A prosthetic hand locks to its forearm with seven 4 mm balls, and this part moves them. x runs along the forearm toward the fingers.

The balls sit evenly spaced at x = -10.5, in radial holes of a cage with a 28.5 mm bore and 34.92 mm outside. Locked, they must stand 0.75 mm out of the cage; released, wholly inside it. The part turns 35° between the two, with the first 15° idle for safety. It turns on a 23.92 mm hub, between x = -14 and 5.6.

An M3 screw drives it at x = 2.4. A latch pin's head, 4.5 mm across, turns with it 90° further on, at x = 3.2, and dips to a radius of 12.3 mm. A 250 N pull plus 126 N of spring load presses each ball inward with about 64 N. Water must not pass either side. 150 a year, greased.

Small balls under load would dent soft steel, so the sleeve is turned from 420 stainless, milled, hardened and ground. It is 28.42 mm outside and 24 mm in the bore, which gives it 0.08 mm of play in the cage and on the hub.

The plain outside holds the balls out. Seven pockets, 0.85 mm deep, let them sink 0.1 mm below the cage's surface. Each pocket's floor is a flat that meets the outside at 20°. The ball therefore stays up for the first 15° of turn and rolls down over the other 20°. Under a pocket 1.36 mm of wall remains.

Two O-ring grooves, each 0.75 mm deep, keep water out: one outside at x = -3.5, one in the bore at x = -6. Opposite each other they would leave only 0.7 mm of wall; staggered, each leaves nearly 1.5 mm.

A 3.1 mm hole takes the driving screw, and a 5 mm notch, open to the front, takes the latch's head.

The part in FreeCAD (millimetres):

```python
"""Cam sleeve. Its lands hold the balls out in their race for the first 15 degrees. Then they run down ramps into its pockets, and the hand comes off."""

import math
import FreeCAD as App
import Part
from FreeCAD import Vector

CAGE_BORE = 28.5
CAGE_REAR = -14
HUB_D = 24
BALLS = 7
RELEASE_TURN = 35
RELEASE_X = 2.4
RELEASE_SIDE = 270
LATCH_X = 3.2
LATCH_SIDE = 0
SEAL_GROOVE = (1.5, 0.75)
CAM_SEAL_X = -3.5
HUB_SEAL_X = -6


def polar(radius, angle):
    return Vector(radius * math.cos(math.radians(angle)), radius * math.sin(math.radians(angle)), 0)


def half_section(profile):
    """The face that a lathe piece is revolved from: (radius, z)."""
    points = [Vector(r, 0, z) for r, z in profile]
    return Part.Face(Part.makePolygon(points + points[:1]))


def slot(a, b, width, z, length):
    """A round-ended slot between the centres a and b, from z upward."""
    along = (b - a).normalize() * (width / 2)
    side = Vector(-along.y, along.x, 0)
    wire = Part.Wire([
        Part.LineSegment(a - side, b - side).toShape(),
        Part.Arc(b - side, b + along, b + side).toShape(),
        Part.LineSegment(b + side, a + side).toShape(),
        Part.Arc(a + side, a - along, a - side).toShape(),
    ])
    wire.translate(Vector(0, 0, z))
    return Part.Face(wire).extrude(Vector(0, 0, length))


CAM_R = CAGE_BORE / 2 - 0.04
BALL_ANGLES = [360 * k / BALLS for k in range(BALLS)]


def seal_groove(r, x):
    width, depth = SEAL_GROOVE
    return [(r, x - width / 2), (r - depth, x - width / 2), (r - depth, x + width / 2), (r, x + width / 2)]


CAGE_THREAD_END = 5.6
RELEASE_SLOTS = [(RELEASE_X, RELEASE_SIDE), (LATCH_X, LATCH_SIDE)]
RELEASE_ANGLE, LATCH_ANGLE = (side - RELEASE_TURN / 2 for _, side in RELEASE_SLOTS)  # where screw and latch stand when the hand is locked on
CAM_LOW, CAM_HIGH = CAGE_REAR + 0.2, CAGE_THREAD_END - 0.2
HUB_GROOVE = [(HUB_D - r, x) for r, x in seal_groove(HUB_D / 2, HUB_SEAL_X)]  # in the sleeve's bore, so that only the plain hub slides through this seal
CAM_SLEEVE = [(HUB_D / 2, CAM_LOW), (CAM_R - 0.3, CAM_LOW), (CAM_R, CAM_LOW + 0.3), *seal_groove(CAM_R, CAM_SEAL_X), (CAM_R, CAM_HIGH - 0.3), (CAM_R - 0.3, CAM_HIGH),
              (HUB_D / 2 + 0.3, CAM_HIGH), (HUB_D / 2, CAM_HIGH - 0.8), *HUB_GROOVE[::-1]]
CAM_POCKET_D, CAM_POCKET_LENGTH, CAM_DROP, CAM_RAMP = 5, 6, 0.85, 5.2  # each pocket runs out in a flat, which meets the land at 20 degrees
CAM_POCKETS = [(start := polar(CAM_R - CAM_DROP + CAM_POCKET_D / 2, a - RELEASE_TURN), start + polar(CAM_RAMP, a - RELEASE_TURN + 90)) for a in BALL_ANGLES]
CAM_NOTCH = [polar(r, LATCH_ANGLE) for r in (HUB_D / 2 - 2, CAGE_BORE / 2 + 1)]  # room for the latch's head

sleeve = half_section(CAM_SLEEVE).revolve(Vector(0, 0, 0), Vector(0, 0, 1), 360)
for x, slots in ((CAGE_REAR, CAM_POCKETS), (LATCH_X - CAM_POCKET_D / 2, [CAM_NOTCH])):
    for a, b in slots:
        sleeve = sleeve.cut(slot(a, b, CAM_POCKET_D, x, CAM_POCKET_LENGTH))
sleeve = sleeve.cut(Part.makeCylinder(3.1 / 2, 4, polar(CAGE_BORE / 2, RELEASE_ANGLE) + Vector(0, 0, RELEASE_X), polar(-1, RELEASE_ANGLE)))

result = sleeve
Part.show(result)
```
